Each outer leg of a small walker ends in a horizontal pad 5 mm thick, its underside 20.5 mm above the floor, with a cross-shaped slot whose arms are 7.65 x 3.25 mm. This part is the plate of the foot that reaches the table; a second plate, 3 mm thick, crosses it at right angles on the same centreline, slides on from above and stops 5 mm short of the floor. The foot carries up to 5 N downward and is glued. With four in every robot, 200 are needed a year.

Two flat plates that cross make a foot stiff in both directions without any turned or printed part, so this one is laser-cut from 3 mm plywood.

It is 25.5 mm tall and 7.4 mm wide, which fills the slot up to the pad's top face. Shoulders under the pad stand out 0.8 mm a side and set the height. They bear on about 4 mm² in all, so 5 N is 1.2 MPa and the glue need not carry the load alone.

The other plate comes from above, so the halving slot opens upward: 3.25 mm wide and 10 mm deep. The lower 15.5 mm stays whole.

The last 7 mm taper to a tip 0.8 mm wide, like a claw. At 5 N the tip sees 5/(0.8 x 3) = 2 MPa. The tenon's top corners are chamfered 0.4 mm to find the slot.

The part in CadQuery (millimetres):

```python
"""Foot spike."""

import cadquery as cq

PLY = 3  # frame, feet, horn stalk and each leg pair's inner layer
FACING = 2
PLAY = 0.25  # a tab in its slot
LEAD_IN = 0.4  # chamfer on tabs, tenons and pockets
SERVO_UP = 6.8
EAR_T = 2.5
COLLAR_H = 4
SPLINE_H = 3
SPLINE_TOP = SERVO_UP + COLLAR_H + SPLINE_H
ARM_FACE = SPLINE_TOP + 1.2
DECK_Z = 38  # top face
SWING_Z = DECK_Z + EAR_T
LEG_TOP = SWING_Z - ARM_FACE
FOOT_W, HALVING = 7.4, 10
SHOULDER, SHOULDER_H = 0.8, 4  # under the pad
SPIKE_POINT, SPIKE_TIP = 7, 0.8
end = 0
taper = SPIKE_POINT
end_w = SPIKE_TIP

pad, half = LEG_TOP - PLY - FACING, FOOT_W / 2
side = [
    (end_w / 2, end),
    (half, end + taper),
    (half, pad - SHOULDER_H),
    (half + SHOULDER, pad),
    (half, pad),
    (half, LEG_TOP - LEAD_IN),
    (half - LEAD_IN, LEG_TOP),
]
slot = (
    cq.Workplane("XY", origin=(0, LEG_TOP - HALVING, 0))
    .box(PLY + PLAY, LEG_TOP, PLY, centered=(True, False, False))
)
plate = (
    cq.Workplane("XY")
    .polyline(side + [(-x, y) for x, y in side[::-1]])
    .close()
    .extrude(PLY)
    .cut(slot)
)

result = plate
```
